This part joins a small rubber suction pad to a robot's vacuum port and passes the air. Heights are from the plane where the pad's top bears, with the port above.

- Port: M5 x 0.8, 6H, 4 mm of full thread, flat seat 8 mm across, its face at +1.5 mm.
- Gasket: 7 mm outside, 4.2 mm bore, 0.5 mm thick, against the port's face. It must stay captive before fitting.
- Pad: 8 mm across at the top. Its ledge, 3.9 mm in bore, fills 0 to -2 mm and needs 0.1 mm of stretch in place. Below it a 5.7 mm pocket, straight to -3.8 mm, needs 0.3 mm to seal. The pad is pushed on from below by hand and must not be cut.
- Nothing below -4.5 mm.
- Tightened to 0.5 N m from below with a 1.5 mm hexagon key; carries 3 N.
- 5 to 80 °C; 20,000 a year, at low cost.

The key decides most of this part. At 0.5 N m a 1.5 mm key presses hard on its flats, so the socket runs 4.6 mm deep, through head and neck. With 4.3 mm engaged, edge pressure is about 310 MPa, the yield of C360 brass, so there is no reserve. That brass turns and broaches quickly, which keeps the cost down; nickel stops it tarnishing.

A 1.55 mm pilot leaves the broach only six corners to cut, and a 1.9 mm groove at the end breaks off the chips. A 1.5 mm bore carries the air on through the stud.

The pad's stretch sets a 4 mm neck and a 6 mm head, each 2 mm long. A 1 mm nose radius leads the ledge on, and 0.3 mm rounds protect the rubber.

The flange is 8 mm across and 1 mm thick. Above it a 3.8 mm relief, 0.9 mm wide, holds the gasket captive and lets the thread run out, so the port closes on the gasket first. The stud enters the port by 3.5 mm.

CAD program (OpenSCAD, mm):

```openscad
// Adapter. Nickel-plated brass: head, neck, flange and stud, bored through for the vacuum.

$fn = 96;
eps = 0.01;

THREAD_D = 5;
STUD_LENGTH = 3.5;  // above the gasket
STUD_CHAMFER = 0.4;
RELIEF_D = 3.8;  // thread relief, under the 6g root; the gasket stays captive in it
RELIEF_WIDTH = 0.9;
RELIEF_FLANK = 0.3;
FLANGE_D = 8;
FLANGE_THICK = 1;
BORE_D = 1.5;
NECK_D = 4;
NECK_LENGTH = 2;
HEAD_D = 6;
HEAD_LENGTH = 2;
NOSE_R = 1;  // leads the pad's ledge over the head
SPIGOT_R = 0.3;  // no corner of the spigot can cut the rubber
KEY_AF = 1.5;
KEY_PLAY = 0.04;
SOCKET_DEPTH = 4.6;  // so long that the brass flats bear the key's 0.5 N m
SOCKET_CHAMFER = 0.3;  // leads broach and key in
PILOT_D = 1.55;  // just over the flats, so the broach cuts only six corners
CHIP_GROOVE_D = 1.9;  // the hexagon runs out into it, and its chips break off
CHIP_GROOVE_WIDTH = 0.5;
GASKET_THICK = 0.5;
SOCKET_AF = KEY_AF + KEY_PLAY;
SPIGOT_LENGTH = NECK_LENGTH + HEAD_LENGTH;
RELIEF_TOP = FLANGE_THICK + RELIEF_WIDTH;
STUD_TOP = FLANGE_THICK + GASKET_THICK + STUD_LENGTH;

function point(corner) = [corner[0], corner[1]];
function direction(from, to) = (point(to) - point(from)) / norm(point(to) - point(from));

// The arc that rounds a right-angled corner (radius, height, fillet) between its neighbours.
function fillet(before, corner, after) =
    let (
        r = corner[2],
        u = direction(corner, before),
        v = direction(corner, after),
        centre = point(corner) + r * (u + v)
    )
    [for (a = [0 : 360 / $fn : 90]) centre - r * (v * cos(a) + u * sin(a))];

// A half section to revolve about Z, from corners (radius, height) or (radius, height, fillet).
module half_section(corners) {
    n = len(corners);
    polygon([
        for (i = [0 : n - 1])
            each len(corners[i]) == 3
                ? fillet(corners[i - 1], corners[i], corners[(i + 1) % n])
                : [corners[i]]
    ]);
}

difference() {
    rotate_extrude()
        half_section([
            [0, -SPIGOT_LENGTH],
            [HEAD_D / 2, -SPIGOT_LENGTH, NOSE_R],
            [HEAD_D / 2, -NECK_LENGTH, SPIGOT_R],
            [NECK_D / 2, -NECK_LENGTH, SPIGOT_R],
            [NECK_D / 2, 0, SPIGOT_R],
            [FLANGE_D / 2, 0],
            [FLANGE_D / 2, FLANGE_THICK],
            [RELIEF_D / 2, FLANGE_THICK],
            [RELIEF_D / 2, RELIEF_TOP],
            [THREAD_D / 2, RELIEF_TOP + RELIEF_FLANK],
            [THREAD_D / 2, STUD_TOP - STUD_CHAMFER],
            [THREAD_D / 2 - STUD_CHAMFER, STUD_TOP],
            [0, STUD_TOP]
        ]);

    translate([0, 0, -SPIGOT_LENGTH]) {
        // Vacuum bore
        translate([0, 0, -eps])
            cylinder(d = BORE_D, h = SPIGOT_LENGTH + STUD_TOP + 2 * eps);

        // The socket's pilot, countersunk at the head
        translate([0, 0, -eps]) {
            cylinder(d = PILOT_D, h = SOCKET_DEPTH + 2 * eps);
            cylinder(
                r1 = PILOT_D / 2 + SOCKET_CHAMFER + eps,
                r2 = PILOT_D / 2 - eps,
                h = SOCKET_CHAMFER + 2 * eps
            );
        }

        // Chip groove
        translate([0, 0, SOCKET_DEPTH])
            cylinder(d = CHIP_GROOVE_D, h = CHIP_GROOVE_WIDTH);

        // Key socket, reached through the cup's mouth
        translate([0, 0, -eps])
            cylinder(d = SOCKET_AF / cos(30), h = SOCKET_DEPTH + 2 * eps, $fn = 6);
    }
}
```
